The right flank of a street sweeper is a curved outer shell, 4 mm thick, with two removable covers. An inner panel must stiffen it and hold the covers' M5 screws.

- Datum: the road, 900 mm ahead of the rear axle; (y rearward, z up) in mm.
- It follows the shell's inside, 1 mm away for adhesive.
- Upper screws: (134, 410), (333, 643), (578, 785), (811, 776), (1050, 762), (1058, 665), (374, 405), (560, 400), (827, 402), (1040, 480).
- Lower screws: (205, 245), (325, 112), (690, 303), (695, 108).
- A battery comes out sideways through y 418 to 673, z 450 to 683.
- Before it, the motor drivers' plate comes out the same way: y 338 to 701, z 458 to 750, its upper front corner cut off along (338, 610), (480, 730), (545, 750).
- Keep a 140 mm circle about (500, 125) open to reach a belt drive.
- A 20 mm sensor passes at (1046, 416).
- Brackets bonded inside carry the whole flank.
- 300 a year.

The panel has to match a double-curved shell, so it is formed the same way: 4 mm ABS sheet, vacuum-formed to the flank's shape, then routed and drilled. Its outer face lies 5 mm under the skin, which is the shell's 4 mm plus the adhesive.

Routing leaves a frame round one large window, from z = 425 up to about 760, through which the drivers' plate and then the battery pass. Below the window a band about 135 mm high ties front and rear together. Two legs reach on down for the lowest screws, to z = 82 in front and 75 behind, and the space between them stays open for the belt drive.

Fourteen 6 mm holes take pressed-in M5 inserts, since 4 mm of ABS is too soft for a thread that is used often. A 24 mm hole clears the sensor.

The part in FreeCAD (millimetres):

```python
"""Cover seat right."""

import math
import FreeCAD as App
import Part
from FreeCAD import Vector

WALL = 4                                # vacuum-formed ABS
TAPE = 1
HULL = [                                # z, nose y, tail y, half width
    (40, -209, 1212, 449), (115, -210, 1212, 449.5), (190, -211, 1212, 450), (305, -212, 1212, 449), (400, -211, 1212, 446),
    (490, -206, 1212, 440), (565, -195, 1211, 432), (635, -179, 1210, 424), (700, -157, 1208, 416),
    (757, -132, 1204, 407), (810, -104, 1198, 398), (857, -75, 1187, 388), (897, -47, 1170, 377),
    (929, -21, 1145, 366), (955, 3, 1107, 353), (977, 29, 1050, 333), (999, 61, 971, 299),
    (1025, 110, 848, 236), (1037, 141, 766, 197), (1046, 175, 680, 156), (1052.5, 212, 590, 116),
    (1057, 250, 500, 76), (1059.2, 292, 432, 42), (1059.8, 314, 394, 22)]
PLAN_FRONT, PLAN_REAR = (3.8, 7.8), (6, 11)       # fullness of the plan, across and along
TAIL_Y, HOOD_Z = 1110, 885                        # seams of the tail and the rear hood
SWELL = 13
QUARTER_HUB = (1150, 20)
QUARTER = [                             # angle about that hub, radius of the quarter, radius of its facet
    (0, 661, 795), (11, 640, 762), (22, 636, 740), (33, 643, 729), (44, 644, 712),
    (55, 618, 666), (66, 590, 629), (77, 580, 616), (88, 580, 616)]
ARCH_BEVEL = [(-75, 277, 84), (0, 270, 84), (70, 256, 68), (128, 226, 48), (190, 150, 37), (275, 37, 37)]   # y, z, outward angle
BEVEL_W, BEVEL_IN = 42, 17
CREASE = [(900, 762, -1), (690, 715, 2), (531, 666, 3), (378, 598, 3), (250, 497, 3), (150, 392, 2), (95, 305, -1)]    # y, z, depth
WHEEL_ARCH_R, WHEEL_BEVEL_R = 165, 228
SEAT = [(50, 385, 30), (285, 715, 300), (620, 862, 60), (1096, 862, 20), (1096, 415, 30), (880, 335, 60), (790, 318, 30),
        (722, 200, 60), (722, 75, 15), (665, 76, 15), (665, 286, 30), (235, 298, 20), (235, 225, 30), (350, 130, 30), (350, 82, 15), (310, 83, 20),
        (150, 285, 100)]                # open below, to reach the belt drive
SEAT_WINDOW = [(190, 425, 20), (345, 635, 400), (487, 744, 30), (580, 762, 80), (1031, 745, 6), (1031, 490, 6), (830, 428, 100)]
UPPER_SCREWS = [(134, 410), (333, 643), (578, 785), (811, 776), (1050, 762), (1058, 665), (374, 405), (560, 400)]
UPPER_DARK_SCREWS = [(827, 402), (1040, 480)]
LOWER_SCREWS, LOWER_DARK_SCREWS = [(205, 245), (325, 112)], [(690, 303), (695, 108)]
COVER_FIXINGS = UPPER_SCREWS + UPPER_DARK_SCREWS + LOWER_SCREWS + LOWER_DARK_SCREWS          # flush, in the covers' colours, alike on both sides
SIDE_SONAR = (1046, 416)
WHEEL_R = 150
REAR_Y = 900
X = Vector(1, 0, 0)


def sin(degrees):
    return math.sin(math.radians(degrees))


def cos(degrees):
    return math.cos(math.radians(degrees))


def outline(points):
    """A flat face in the side view through points (y, z, corner radius)."""
    ends = []
    for before, point, after in zip(points[-1:] + points[:-1], points, points[1:] + points[:1]):
        p, r = Vector(0, point[0], point[1]), point[2]
        a = (Vector(0, before[0], before[1]) - p).normalize()
        b = (Vector(0, after[0], after[1]) - p).normalize()
        half = a.getAngle(b) / 2
        ends.append([p + a * (r / math.tan(half)), p + (a + b).normalize() * (r / math.sin(half) - r), p + b * (r / math.tan(half))])
    edges = []
    for this, following in zip(ends, ends[1:] + ends[:1]):
        edges.append(Part.Arc(*this).toShape())
        if (this[-1] - following[0]).Length > 1e-6:
            edges.append(Part.makeLine(this[-1], following[0]))
    return Part.Face(Part.Wire(edges))


def block(x0, x1, y0, y1, z0, z1):
    return Part.makeBox(x1 - x0, y1 - y0, z1 - z0, Vector(x0, y0, z0))


def rod(at, way, diameter, length, back=0):
    """A cylinder that starts at a point, or `back` behind it."""
    return Part.makeCylinder(diameter / 2, length + back, at - way * back, way)


def largest(shape):
    return max(shape.Solids, key=lambda s: s.BoundBox.DiagonalLength)


def plan():
    """The body's plan on a unit square, from the middle of the tail all round."""
    half = []
    for (p, q), way, angles in ((PLAN_FRONT, -1, (0, 14, 26, 35, 41, 46, 52, 60, 73)), (PLAN_REAR, 1, (90, 73, 60, 52, 47, 43, 38, 30, 16))):
        for angle in angles:
            s = 1
            for _ in range(40):
                s *= ((s * sin(angle)) ** p + (s * abs(cos(angle))) ** q) ** (-1 / q)
            half.append((s * sin(angle), way * s * cos(angle)))
    return [(0, 1), *[(-x, y) for x, y in half[:0:-1]], *half]


def level(row):
    """The hull's section at one row."""
    z, nose, tail, half = row
    around = plan()
    points, run = [Vector(half * x, (nose + tail) / 2 + (tail - nose) / 2 * y, z) for x, y in around], [0.0]
    for a, b in zip(around, around[1:] + around[:1]):
        run.append(run[-1] + math.hypot(a[0] - b[0], 1.6 * (a[1] - b[1])))
    tangent = X * (points[1].x / run[1])
    curve = Part.BSplineCurve()
    curve.interpolate(Points=points + points[:1], Parameters=run, InitialTangent=tangent, FinalTangent=tangent)
    return Part.Wire([curve.toShape()])


# The smooth body
hull = Part.makeLoft([level(row) for row in HULL], True, False, False, 8)


def struck(solid, y, z):
    """Where a ray from the left first meets a solid."""
    inside = solid.common(Part.makeLine(Vector(600, y, z), Vector(0, y, z)))
    return max((v.Point for v in inside.Vertexes), key=lambda p: p.x)


def flank_x(y, z):
    return struck(hull, y, max(z, 45)).x


def on_quarter(angle, radius):
    return QUARTER_HUB[0] - radius * cos(angle), QUARTER_HUB[1] + radius * sin(angle)


def swept(sections):
    return Part.makeLoft([Part.makePolygon(section, True) for section in sections], True, False, False, 8)


def flank_parts():
    """The hull's left side with the raised rear quarter, the bevel of the wheel arch and the crease; and the bevel of the brush arch."""
    room = block(330, 600, -90, TAIL_Y + 18, 41, HOOD_Z + 26)
    facets, bevels, creases = [], [], []
    for angle, inner, outer in QUARTER:
        crest, toe = (Vector(flank_x(*on_quarter(angle, r)) + up, *on_quarter(angle, r)) for r, up in ((inner, SWELL), (outer, 0)))
        crest, toe, hub = crest + (crest - toe) * 0.4, toe + (toe - crest) * 0.4, on_quarter(angle, 25)
        facets.append([toe, crest, Vector(520, *hub), Vector(380, *hub), Vector(380, toe.y, toe.z)])
    for y, z, angle in ARCH_BEVEL:
        out = Vector(0, cos(angle), sin(angle)) * BEVEL_W
        edge, rim = Vector(flank_x(y, z) - BEVEL_IN, y, z), Vector(flank_x(y + out.y, z + out.z), y + out.y, z + out.z)
        edge, rim = edge + (edge - rim) * 0.5, rim + (rim - edge) * 0.4
        bevels.append([edge, rim, Vector(500, edge.y, edge.z)])
    for k, (y, z, deep) in enumerate(CREASE):
        a, b = CREASE[max(k - 1, 0)], CREASE[min(k + 1, len(CREASE) - 1)]
        out = Vector(0, b[1] - a[1], a[0] - b[0]).normalize()
        creases.append([Vector(flank_x(y + out.y * w, z + out.z * w) - deep + up, y + out.y * w, z + out.z * w) for w, up in ((0, 0), (70, 4.5), (-22, 4.5))])
    x = flank_x(REAR_Y, 2 * WHEEL_R) + SWELL
    wheel_bevel = Part.makeCone(WHEEL_ARCH_R - 42, WHEEL_BEVEL_R + 21, 24, Vector(x - 20, REAR_Y, WHEEL_R), X)
    plain = largest(hull.common(room))
    quarter = largest(hull.translated(Vector(SWELL, 0, 0)).common(swept(facets)))
    body = largest(largest(plain.cut(swept(creases))).fuse(quarter).removeSplitter())
    body = largest(body.cut(wheel_bevel))
    return largest(body.common(block(335, 590, -80, TAIL_Y + 16, 42, HOOD_Z + 24))), swept(bevels)


FLANK_OUT = Vector(1, 0.04, 0.12)         # the way in which a flank's wall is measured
flank_body, flank_bevel = flank_parts()


def flank(depth=0):
    """The left side, `depth` under the skin."""
    return largest(flank_body.translated(FLANK_OUT * -depth).cut(flank_bevel.translated(Vector(-depth * 1.08, 0, 0))))


def flank_layer(thick, out):
    """A skin of that thickness whose outer face stands `out` beyond the flank."""
    outer = largest(flank(-out).common(block(350, 580, -70, TAIL_Y + 3, 53, HOOD_Z + 3)))
    return largest(outer.cut(flank(thick - out)))


left_side = flank()


def on_flank(y, z):
    """A point of the left flank, and the normal there."""
    point = struck(left_side, y, z)
    vertex = Part.Vertex(point)
    face = min(left_side.Faces, key=lambda f: f.distToShape(vertex)[0])
    normal = face.normalAt(*face.Surface.parameter(point))
    return point, normal if normal.x > 0 else normal * -1


def make_cover_seat_left():
    """The inner panel that stiffens a side and carries the covers' fixings"""
    holes = [rod(*on_flank(*p), 6, 0, back=12) for p in COVER_FIXINGS]
    holes.append(rod(*on_flank(*SIDE_SONAR), 24, 0, back=12))
    seat = outline(SEAT).cut(outline(SEAT_WINDOW)).Faces[0].extrude(X * 600)
    panel = flank_layer(WALL, -WALL - TAPE).common(seat)
    return panel.cut(holes).removeSplitter()


result = make_cover_seat_left().mirror(Vector(0, 0, 0), X)
Part.show(result)
```
